This strip joins the left edge of a sliding fibre tray to its rail and guides the outer cassette. Datum: tray edge (x, inwards positive), tray front (y), underside (z); rail positions with the tray shut; mm.

- Tray: top z 1.2, holes for countersunk tapping screws 2.2 x 6.5 from below at x 4.5, y 11.5, 76, 140, 222, 304.
- Rail: face x -0.5; groove 4.6 high about z 6.1, floor x -10.7, from y 40.5 to its end at y 360.
- In the groove, rising to x -8.7: a stop, square to the rear, y 46; a cam with a 45° rear face, y 283 to 285; a cam with a 50° front face, y 175 to 177.
- Cassette: side x 8.8; slide to x 5.4, z 8.6 to 10.8, resting at y 148.5; latch barb to x 4.1, front face y 12.0.
- Travel 110; end stop 100 N. Holding force per side: 5 N shut, 7.5 N out. Removable by finger when out.
- Next tray z 13.5.
- 12,000 a year.

Springs, slide and cassette guide all fit in one moulding of 30 % glass-filled nylon, which is stiff enough for the long tail and springy enough for the arms.

A tongue 4.2 high reaches x -8 and runs to y 360, so 209 stays in the rail at full travel. Gaps free two arms, 2.8 thick, with teeth 2.1 high that overlap stop and cams by 1.4. The detent bump at y 285 sits 33 from its root: 3 x 5,500 x 7.7/33³ x 1.4 = 5 N. On the cam ramps, with friction of 0.25, this holds 8 N shut and 10 N out.

The pawl at y 156 is square in front and meets the stop after 110. Its arm points forward, so the pull compresses it and presses the tooth outward. Its tip then stands 11 ahead of the rail for a finger.

Inside, a shoulder at z 8.5 and a cap at z 11.1 hold the cassette's slide. A post reaching x 5.1 catches the barb by 1.0. The body is cored between five screw bosses.

The model, in CadQuery:

```python
"""Left runner. x = 0 is its outer face; the tongue, with its pawl and its detent, lies in the rail's groove."""

from math import radians, tan
import cadquery as cq

T = 1.2
BAY = 97
TRAY_X = 196.5
LUG_Y = 4.5
FLOOR_Y = 28.5
REAR_LUG_Y = 156.2
ST22_DEPTH = 6.2
RUNNER_SCREW_X, RUNNER_SCREWS, RUNNER_PILOT = 192, (11.5, 76, 140, 222, 304), 1.9  # from below; the first holds the pull tab's wing
DRAFT = 0.5
GUIDE_W, SHOULDER_Z, CAP_Z, GUIDE_H, RIB = 12, 8.5, 11.1, 12.6, 1.5
CAP_Y, CAP_NOSE, CAP_LEAD, SPINE_Y, SPINE = 35.5, 4, 0.5, 26.5, 1.2  # the caps' noses lead a cassette in, sideways and downward
POST_Y, POST_BACK = (8.6, 11.6), 3.4  # catch posts
RUNNER_W, RUNNER_WEB, RUNNER_HOLE = TRAY_X - 2 * BAY + GUIDE_W / 2, 1.8, (3.4, 3.5, 5)  # the front hole's size, depth and height
TONGUE_Y, TONGUE_Z, TONGUE_H, TAIL_END, TAIL_FLANGE = 48, 6.1, 4.2, 360, 2.6
TONGUE_W, TONGUE_FRONT_W, LAND = 8, 4.5, 2  # the land runs on behind the spring arms, and bears the tray there
PAWL, DETENT, SPRING_T, SPRING_GAP = (139, 190), (281, 318), 2.8, 2  # tips and roots of the tongue's spring arms
PAWL_Y = 156
BUMP_Y = 285
TOOTH_H = 2.1
LEAD_IN, HOLD_SHUT, HOLD_OPEN = (tan(radians(a)) for a in (22, 45, 50))  # slopes of the pawl's rear ramp, which lets the tray in, and of the detent's two ramps, which hold it shut and out
GROOVE_H = TONGUE_H + 0.4
SLIDE_END = 120


def bar(y0, y1, z0, z1, width):
    """A drafted bar between two values of y and of z, from x = 0 to width."""
    return (
        cq.Workplane("YZ")
        .center((y0 + y1) / 2, (z0 + z1) / 2)
        .rect(y1 - y0, z1 - z0)
        .extrude(width, taper=DRAFT)
    )


def bay_wall(width, front, back):
    """One side of a bay, from x = 0 to width: shoulder, groove under a cap, rear stop and catch post."""
    stop = FLOOR_Y + SLIDE_END
    wall = (
        cq.Workplane("YZ")
        .polyline([
            (front + 1, T), (back - 1, T), (back, T + 1), (back, SHOULDER_Z),
            (stop + RIB, SHOULDER_Z), (stop + RIB, GUIDE_H), (CAP_Y, GUIDE_H),
            (CAP_Y, CAP_Z + CAP_LEAD), (CAP_Y + 2 * CAP_NOSE, CAP_Z), (stop, CAP_Z),
            (stop, SHOULDER_Z), (front, SHOULDER_Z), (front, T + 1),
        ])
        .close()
        .extrude(width, taper=DRAFT)
    )
    nose = (
        cq.Workplane("XY", origin=(0, 0, GUIDE_H))
        .polyline([(width - CAP_NOSE, CAP_Y), (width, CAP_Y), (width, CAP_Y + CAP_NOSE)])
        .close()
        .extrude(-2 * RIB)
    )
    wall = wall.cut(nose)
    for (a, b), proud in (((SPINE_Y, stop + 1), SPINE), (POST_Y, width - POST_BACK)):
        wall = wall.union(bar(a, b, SHOULDER_Z - 0.5, GUIDE_H - 0.3, proud))
    return wall


def arm_gap(tip, root):
    """The gap that sets a length of the left runner's tongue free as a spring arm."""
    inner = SPRING_T - TONGUE_W
    return (
        cq.Workplane("XY", origin=(0, 0, TONGUE_Z - GROOVE_H / 2))
        .moveTo(-TONGUE_W - 1, tip - SPRING_GAP)
        .lineTo(-LAND - 1, tip - SPRING_GAP)
        .tangentArcPoint((1, 1))
        .lineTo(-LAND, root - 1)
        .tangentArcPoint((-1, 1))
        .lineTo(inner + 1, root)
        .tangentArcPoint((-1, -1))
        .lineTo(inner, tip + 0.5)
        .tangentArcPoint((-0.5, -0.5))
        .lineTo(-TONGUE_W - 1, tip)
        .close()
        .extrude(GROOVE_H, taper=DRAFT)
    )


tail, crest = FLOOR_Y + SLIDE_END + 0.5, TONGUE_W + TOOTH_H
runner = bay_wall(RUNNER_W, LUG_Y, REAR_LUG_Y).union(bar(tail, TAIL_END, T, GUIDE_H, RUNNER_W))

# cored out between the screw bosses
pockets = (
    cq.Sketch()
    .push([((RUNNER_SCREWS[0] + tail - 0.5) / 2, (T + SHOULDER_Z) / 2)])
    .rect(tail - 0.5 - RUNNER_SCREWS[0], SHOULDER_Z - T - 2 * RIB)
    .reset()
    .push([((tail + 1 + TAIL_END - RIB) / 2, (T + GUIDE_H) / 2)])
    .rect(TAIL_END - RIB - tail - 1, GUIDE_H - T - 2 * TAIL_FLANGE)
    .reset()
    .push([(y, (T + SHOULDER_Z) / 2) for y in RUNNER_SCREWS])
    .rect(2 * 2.4, SHOULDER_Z - T, mode="s")
    .reset()
    .vertices()
    .fillet(0.8)
    .reset()
)
runner = runner.cut(
    cq.Workplane("YZ", origin=(RUNNER_W, 0, 0))
    .placeSketch(pockets)
    .extrude(RUNNER_WEB - RUNNER_W, taper=DRAFT)
)

runner = runner.union(bar(TONGUE_Y, TAIL_END, TONGUE_Z - TONGUE_H / 2, TONGUE_Z + TONGUE_H / 2, -crest))

# the tongue's edge is cut back, but for two teeth
edge = (
    cq.Workplane("XY", origin=(0, 0, TONGUE_Z))
    .polyline([
        (-crest, TONGUE_Y), (-TONGUE_FRONT_W, TONGUE_Y),
        (-TONGUE_FRONT_W, PAWL[0] - SPRING_GAP / 2), (-TONGUE_W, PAWL[0] - SPRING_GAP / 2),
        (-TONGUE_W, TAIL_END), (-crest, TAIL_END),
    ])
    .close()
    .extrude(TONGUE_H, both=True)
)
pawl_tooth = (  # square to the front, a ramp to the rear
    cq.Workplane("XY", origin=(-TONGUE_W, PAWL_Y, TONGUE_Z))
    .polyline([(0, 0), (0, 1.2 + TOOTH_H / LEAD_IN), (-TOOTH_H, 1.2), (-TOOTH_H, 0)])
    .close()
    .extrude(TONGUE_H, both=True)
)
detent_tooth = (  # a ramp each way
    cq.Workplane("XY", origin=(-TONGUE_W, BUMP_Y, TONGUE_Z))
    .polyline([
        (0, -0.5 - TOOTH_H / HOLD_SHUT), (0, 0.5 + TOOTH_H / HOLD_OPEN),
        (-TOOTH_H, 0.5), (-TOOTH_H, -0.5),
    ])
    .close()
    .extrude(TONGUE_H, both=True)
)
runner = runner.cut(edge.cut(pawl_tooth).cut(detent_tooth))

for tip, root in (PAWL, DETENT):
    runner = runner.cut(arm_gap(tip, root))

pilots = (
    cq.Workplane("XY", origin=(0, 0, T))
    .pushPoints([(TRAY_X - RUNNER_SCREW_X, y) for y in RUNNER_SCREWS])
    .circle(RUNNER_PILOT / 2)
    .extrude(ST22_DEPTH)
)
front_hole = (
    cq.Workplane("XZ", origin=(RUNNER_W / 2, LUG_Y, RUNNER_HOLE[2]))
    .circle(RUNNER_HOLE[0] / 2)
    .extrude(-RUNNER_HOLE[1])
)

result = runner.cut(pilots).cut(front_hole)
```
